This is the short joint between the forearm and the hand of a small robot. It doesn't move. Heights count from the forearm's lower end.

- Forearm: a socket of 16.3 mm, 27 deep. One M2.5 screw enters from the rear, 21 above.
- Hand: its top lies 13 below and has a socket of 16.3 mm, 11 deep. Two M2.5 screws enter from front and rear, 19 below.
- The 13 mm between them are in view, under a forearm about 36 wide.
- A load of 0.25 kg sits in the hand, 62 below. If the hand is blocked there, the elbow can push with 70 N.
- Dry, indoors, often handled; the hand comes off for repair.
- 200 a year.

Both sockets are round and in line, so this is a lathe part: a 16 mm stub upward, a collar, and another stub downward. 6061 holds the threads, which a plastic stub would lose after a few repairs.

The worst case is the blocked hand: 70 N at 62 mm is 4.3 N m at the forearm's end. The stub is 16 mm with a 6 mm bore, and bends at about 11 MPa. The size comes from the sockets, not from strength.

The upper stub is 25 long and the lower one 10, each about a millimetre or two short of its socket's floor, so that the shoulders seat first. M2.5 threads run right across at both screw heights, so the lower one serves both of the hand's screws.

The visible part is a 28 mm collar, 6.5 high, above a neck of 24. The collar has two flats, front and rear, and four shallow flutes.

The part in FreeCAD (millimetres):

```python
"""Wrist."""

import FreeCAD as App
import Part
from FreeCAD import Vector

GAP = 0.5
WRIST_SPIGOT = 16
WRIST_SCREWS = (21, -19)
WRIST_FLUTE = (6, 6, 1.6)
PALM_TOP = -13


def corners(x, y):
    return [(a * x, b * y) for a in (-1, 1) for b in (-1, 1)]


def turned(profile):
    """A solid of revolution about z from (radius, z) corners."""
    points = [Vector(r, 0, z) for r, z in profile]
    face = Part.Face(Part.makePolygon(points + points[:1]))
    return face.revolve(Vector(0, 0, 0), Vector(0, 0, 1), 360)


def block(x0, x1, y0, y1, z0, z1):
    return Part.makeBox(abs(x1 - x0), abs(y1 - y0), abs(z1 - z0), Vector(min(x0, x1), min(y0, y1), min(z0, z1)))


def wrist_profile():
    r, top, end = WRIST_SPIGOT / 2, WRIST_SCREWS[0] + 4, WRIST_SCREWS[1] - 4
    return [(3, top), (r - GAP, top), (r, top - GAP), (r, 0), (13.5, 0), (14, -GAP), (14, -6), (13.5, -6.5), (12, -6.5), (12, PALM_TOP + GAP), (11.5, PALM_TOP), (r, PALM_TOP), (r, end + GAP), (r - GAP, end), (3, end)]


wrist = turned(wrist_profile())
for z in WRIST_SCREWS:
    wrist = wrist.cut(Part.makeCylinder(2.5 / 2, 2 * WRIST_SPIGOT, Vector(0, -WRIST_SPIGOT, z), Vector(0, 1, 0)))
for way in (-1, 1):
    wrist = wrist.cut(block(-15, 15, way * 12.2, way * 15, -7, 0))
d, x, depth = WRIST_FLUTE
for a, b in corners(x, 12.2 - depth + d / 2):
    wrist = wrist.cut(Part.makeCylinder((d + 0.4) / 2, 6.5, Vector(a, b, -6.5)))

result = wrist.removeSplitter()
Part.show(result)
```
